Please design the link between the shoulder and elbow joints of a robot arm. z starts at its end face in the shoulder joint; the face in the elbow joint is at 147.05.

The shoulder's collar has an 80 mm bore and is 9 deep. Twelve M3 screws come through it at z 4.04, from 15°, and reach 4.7 mm into your piece. The elbow's collar has a 64 mm bore, also 9 deep, with eight M3 at 4.04 from that end, from 22.5°, and the same reach. Each collar has an open slot, 2.52 wide, at 0°; a Ø2.5 × 6 pin in your piece, 6.5 mm from the end, must engage it by half its length. The collars are Ø87 and Ø71 outside and need shoulders to stop on.

Bending reaches 56 N m, and the ends may tilt by no more than 0.5 mrad to each other. Wires with plugs need a 45 mm passage. 2,000 a year.

Stiffness decides here. A plain tube of Ø67 with a 61 mm bore has a second moment of 309,500 mm⁴. Over 147 mm, 56 N m tilts its ends by 56,000 × 147 / (69,000 × 309,500) = 0.39 mrad. A Ø55 tube with the same 3 mm wall would give 0.72. Stress is only 6 MPa, so ordinary 6061-T6 serves.

Both ends flare out to shoulders, Ø91 and Ø75, that stop the collars. The spigots are 0.04 mm under the bores, with 5 mm walls that hold the full 4.7 mm of screw.

It is turned from thick extruded tube, tapped round both spigots and anodised. The elbow end's mouth is 54 mm, narrower than the bore, so the middle is bored from the shoulder end, whose mouth is 70 mm. Fillets of 4 mm soften the outer flares. The two pin holes lie in line, which sets the two joint axes parallel.

CAD program (CadQuery, mm):

```python
"""Upper tube."""

from math import radians, tan
import cadquery as cq

UPPER_ARM = 243.55
LEAD_IN = 0.5
EDGE = 0.3
SLIP = 0.04  # play of a spigot in its bore
SUNK_HEAD = {2.5: (5.6, 1.5), 3: (6.72, 2), 4: (8.96, 2.5)}  # diameter, key
KEY_PIN = (2.5, 6, 2.5)  # diameter, length, below the end of a collar; it clocks each connection
COLLAR_LAP = 1.5  # a collar reaches so far into the mouth of the joint before it


class Size:
    """One joint size. The origin is where the side port's axis (+x) meets the joint's; +z points to the cap."""

    def __init__(s, port, neck, band, screw, spigot, ring_screws):
        s.port, s.neck, s.screw = port, neck, screw
        s.spigot, s.ring_screws = spigot, ring_screws
        s.collar_height = band + COLLAR_LAP
        s.ring_z = band - SUNK_HEAD[screw][0] / 2 - 0.1


LARGE = Size(port=91, neck=50.5, band=7.5, screw=3, spigot=80, ring_screws=12)
MEDIUM = Size(port=75, neck=46, band=7.5, screw=3, spigot=64, ring_screws=8)
UPPER_TUBE = (67, 61)  # outside, bore
TUBE_LAND = 2
FLARE_RUN = 0.9  # along the tube, for each mm outward
FLARE_RADIUS = 4
SPIGOT_WALL = 5
UPPER_TUBE_LENGTH = UPPER_ARM - LARGE.neck - MEDIUM.neck

KEY_HOLE = (KEY_PIN[0] - 0.02, KEY_PIN[1] / 2, KEY_PIN[0] - 0.2, KEY_PIN[1] / 2 + 0.5)  # diameters and depths, reamed and drilled


def blind_hole(r, z):
    """A reamed hole from radius r inward along x, with the drilled hole beyond it."""
    d, depth, drill_d, drill_depth = KEY_HOLE
    point = drill_d / 2 / tan(radians(59))
    return (
        cq.Workplane("XZ", origin=(r, 0, z))
        .polyline([
            (-drill_depth - point, 0), (-drill_depth, drill_d / 2), (-depth, drill_d / 2),
            (-depth, d / 2), (1, d / 2), (1, 0),
        ])
        .close()
        .revolve(360, (0, 0, 0), (1, 0, 0))
    )


def ring_holes(s, z):
    """The radial screw holes of a spigot."""
    drill = cq.Solid.makeCylinder(s.screw / 2, SPIGOT_WALL + 2, cq.Vector(0, 0, 0), cq.Vector(-1, 0, 0))
    return (
        cq.Workplane("XY", origin=(0, 0, z))
        .polarArray(s.spigot / 2, 180 / s.ring_screws, 360, s.ring_screws)
        .eachpoint(lambda place: drill.moved(place), True)
    )


def tube_section(tube, length, low, high):
    """A tube that flares to a spigot at each end, as (radius, z) points."""
    r, bore = tube[0] / 2, tube[1] / 2

    def end(s):
        land = s.collar_height + TUBE_LAND
        spigot, port = (s.spigot - SLIP) / 2, s.port / 2
        outside = [(spigot - LEAD_IN, 0), (spigot, LEAD_IN), (spigot, s.collar_height), (port, s.collar_height),
                   (port, land), (r, land + FLARE_RUN * (port - r))]
        mouth = s.spigot / 2 - SPIGOT_WALL
        inside = [(mouth + EDGE, 0), (mouth, EDGE), (mouth, land), (bore, land + 2 * abs(mouth - bore))]
        return outside, inside

    def flipped(points):
        return [(x, length - z) for x, z in points]

    (low_out, low_in), (high_out, high_in) = end(low), end(high)
    return low_out + flipped(high_out[::-1]) + flipped(high_in) + low_in[::-1]


def make_tube(tube, length, low, high):
    body = (
        cq.Workplane("XZ")
        .polyline(tube_section(tube, length, low, high))
        .close()
        .revolve(360, (0, 0, 0), (0, 1, 0))
    )
    body = (
        body.edges("%CIRCLE")
        .filter(lambda e: abs(2 * e.radius() - tube[0]) < 0.01)
        .fillet(FLARE_RADIUS)
    )
    key_z = low.collar_height - KEY_PIN[2], length - high.collar_height + KEY_PIN[2]
    return (
        body.cut(ring_holes(low, low.ring_z))
        .cut(ring_holes(high, length - high.ring_z))
        .cut(blind_hole(low.spigot / 2, key_z[0]))
        .cut(blind_hole(high.spigot / 2, key_z[1]))
    )


result = make_tube(UPPER_TUBE, UPPER_TUBE_LENGTH, LARGE, MEDIUM)
```
